The pilot of a multirotor sees through a small camera at its nose. This part holds that camera and closes the gap between the two body plates. Distances are ahead of the craft's centre; heights are from the lower plate's underside; mm.

1. Body plates: front edges at 96; the lower fills heights 0 to 3, the upper 23.15 to 26.15.
2. Two round spacers, 6 across, join the plates at 88.8 ahead and 15.4 each side of the middle. The hood goes on before the upper plate.
3. Camera: 20 wide, 10 deep, 20 high, 8.5 g, pivot at 130.5 ahead and height 16. Each side has an M2 thread at the pivot and one 6 below it.
4. Tilt by hand from level to 40 degrees up, and hold there.
5. The camera's lead comes over the upper plate's front edge.
6. No rattle in flight. 300 a year.

The hood tapers, is hollow and carries curved slots, so at 300 a year I powder-print it in PA12, with 2 mm walls behind the camera.

It needs no screws to the frame. Two sleeves with 6.3 mm bores drop over the spacers before the upper plate goes on. They are 18.55 mm tall in a 20.15 mm gap, and a 2 mm O-ring on each is squeezed into the 1.6 mm left. That takes up the play and stops the rattle.

The camera sits between cheeks 20.3 mm apart, and its screws draw them in by 0.15 mm a side. Each cheek has a pivot hole and a curved slot of 6 mm radius below it. The slot's ends are placed to stop the lower screw at level and at 40 degrees. The cheeks stay 20.3 mm apart as far as 137.5 ahead, which puts 2.1 mm of nylon in front of the slot. If they ended at 135, the slot's front end would break out by 0.4 mm: at 40 degrees the screw would meet only a sharp corner, and its head would overhang by 1.3 mm. Counterbores leave 2.35 mm of nylon under the heads, so short M2 screws clamp the tilt by friction. The back is open above the upper plate, which lets the camera's lead in.

The model, in CadQuery:

```python
"""Nose hood. z from the underside of the bottom plate."""

from math import cos, radians, sin, sqrt
import cadquery as cq

WHEELBASE = 384
ARM = WHEELBASE / 2 / sqrt(2)
PLATE = 3
POST_L, GRIP = 20, 0.15  # the struts stand taller than the spacers, so that the screws spring the plates onto them
BAY = POST_L + GRIP
LEG = 80
CORNERS = {"rear right": (1, 1), "rear left": (-1, 1), "front left": (-1, -1), "front right": (1, -1)}
M2_CLEAR = 2.2
END_STRUT = dict(angle=29.2, offset=9.7, end=146, tab=(122, 134), windows=5, sleeve=52)
POST_D, ROOT_POST = 6, 8  # a spacer stands this far beside a strut's root tab
HOOD_BACK, HOOD_TIP = (-96.2, 28.8, 0.5, 42), (-140, 13.3, 8, 28)  # y, half width, bottom, top
HOOD_BROW = (45, 5.6, -102.2)
HOOD_SCOOP = [(-105, 12, 20.5, 35), (-141, 11.5, 13, 25)]  # y, half floor, half mouth, floor
HOOD_WINDOW_Y, HOOD_CHEEK_Y = -124.5, -137.5  # the cheeks run on 2.1 mm ahead of the curved slots
HOOD_GAP = 1.6
EYE_PLAY = 0.15  # the screws draw the cheeks in by this
EYE_Y, EYE_Z, EYE_W, EYE_TILT, EYE_SWING, EYE_SCREWS, EYE_CHEEK = -130.5, LEG + 16, 20, 20, 20, 6, 2.5


def closed(half):
    """An outline from its right half."""
    return [*half, *[(-x, y) for x, y in reversed(half) if x]]


def on_strut(strut, along, inward=0, corner=(1, 1)):
    """A point in plan: along the strut from the motor, and inward, toward the corner's other strut."""
    a, off = radians(strut["angle"]), strut["offset"] - inward * (1 if strut["offset"] > 0 else -1)
    return corner[0] * (ARM - along * cos(a) - off * sin(a)), corner[1] * (ARM - along * sin(a) + off * cos(a))


def at_root(strut, inward=0, corner=(1, 1)):
    """At the middle of the strut's root tab, or beside it."""
    return on_strut(strut, sum(strut["tab"]) / 2, inward, corner)


HOOD_POSTS = [at_root(END_STRUT, -ROOT_POST, corner) for corner in CORNERS.values() if corner[1] < 0]


def outline(y, half):
    return cq.Workplane("XZ", origin=(0, y, 0)).polyline(closed(half)).close().val()


def section(y, inset=0.0, roof=None):
    share = (y - HOOD_BACK[0]) / (HOOD_TIP[0] - HOOD_BACK[0])
    half, low, top = (a + (b - a) * share for a, b in zip(HOOD_BACK[1:], HOOD_TIP[1:]))
    half, low, top, edge = half - inset, low + inset, roof or top, 4.5 - 4 * share
    return outline(y, [(half - edge, low), (half, low + edge), (half, top - edge), (half - edge, top)])


def loft(sections):
    return cq.Workplane(obj=cq.Solid.makeLoft(sections))


def eye_point(radius, angle, ahead=0.0):
    """A point about the camera's pivot, in the side view, and ahead of it along the tangent."""
    a = radians(angle)
    return EYE_Y + radius * cos(a) - ahead * sin(a), eye_z + radius * sin(a) + ahead * cos(a)


eye_z, cheek = EYE_Z - LEG, EYE_W / 2 + EYE_PLAY
outside = [section(HOOD_BACK[0]), section(HOOD_TIP[0])]
inside = [section(HOOD_BACK[0], 2, 35.4), section(-122, 2, 28.2)]

brow = (
    cq.Workplane("XY", origin=(0, HOOD_BROW[2], HOOD_BACK[3] - 5))
    .rect(*HOOD_BROW[:2])
    .extrude(5.5)
    .edges("|Z")
    .fillet(2)
)
scoop = [outline(y, [(floor, z), (mouth, z + 5.5), (mouth, z + 12)]) for y, floor, mouth, z in HOOD_SCOOP]
hood = loft(outside).union(brow).cut(loft(scoop)).cut(loft(inside))

# the camera's bay
hood = hood.cut(cq.Workplane("XY").box(2 * cheek, 22, 27.6, centered=(True, True, False)).translate((0, -130, 0)))
window = [
    (12.4, HOOD_TIP[0] - 1),
    (12.4, HOOD_CHEEK_Y),
    (cheek, HOOD_CHEEK_Y),
    (cheek, HOOD_WINDOW_Y - 2.5),
    (7.5, HOOD_WINDOW_Y),
]
hood = hood.cut(cq.Workplane("XY").polyline(closed(window)).close().extrude(HOOD_BACK[3]))

# sleeves round the two front spacers
plate_top = cq.Workplane("XY", origin=(0, 0, PLATE))
sleeves = plate_top.pushPoints(HOOD_POSTS).circle(5).extrude(BAY - HOOD_GAP)
for side in (1, -1):
    web = [(side * x, y) for x, y in ((13, -92), (22, -99), (26.5, -99), (27.5, -95.5), (19, -87))]
    sleeves = sleeves.union(plate_top.polyline(web).close().extrude(BAY - HOOD_GAP))
sleeves = sleeves.cut(plate_top.pushPoints(HOOD_POSTS).circle(POST_D / 2 + 0.15).extrude(BAY - HOOD_GAP))
hood = hood.union(sleeves)

# pivot and curved slot, and their counterbores
first = -90 - EYE_TILT - EYE_SWING + 2
last = first + 2 * EYE_SWING - 4
middle = (first + last) / 2
for start, wide in ((0, M2_CLEAR + 0.2), (EYE_W / 2 + EYE_CHEEK, 4.4)):
    inner, outer = EYE_SCREWS - wide / 2, EYE_SCREWS + wide / 2
    for side in (1, -1):
        plane = cq.Workplane("YZ", origin=(side * start, 0, 0))
        pivot = plane.moveTo(EYE_Y, eye_z).circle(wide / 2).extrude(side * 20)
        slot = (
            plane.moveTo(*eye_point(outer, first))
            .threePointArc(eye_point(outer, middle), eye_point(outer, last))
            .threePointArc(eye_point(EYE_SCREWS, last, wide / 2), eye_point(inner, last))
            .threePointArc(eye_point(inner, middle), eye_point(inner, first))
            .threePointArc(eye_point(EYE_SCREWS, first, -wide / 2), eye_point(outer, first))
            .close()
            .extrude(side * 20)
        )
        hood = hood.cut(pivot).cut(slot)

result = hood
```
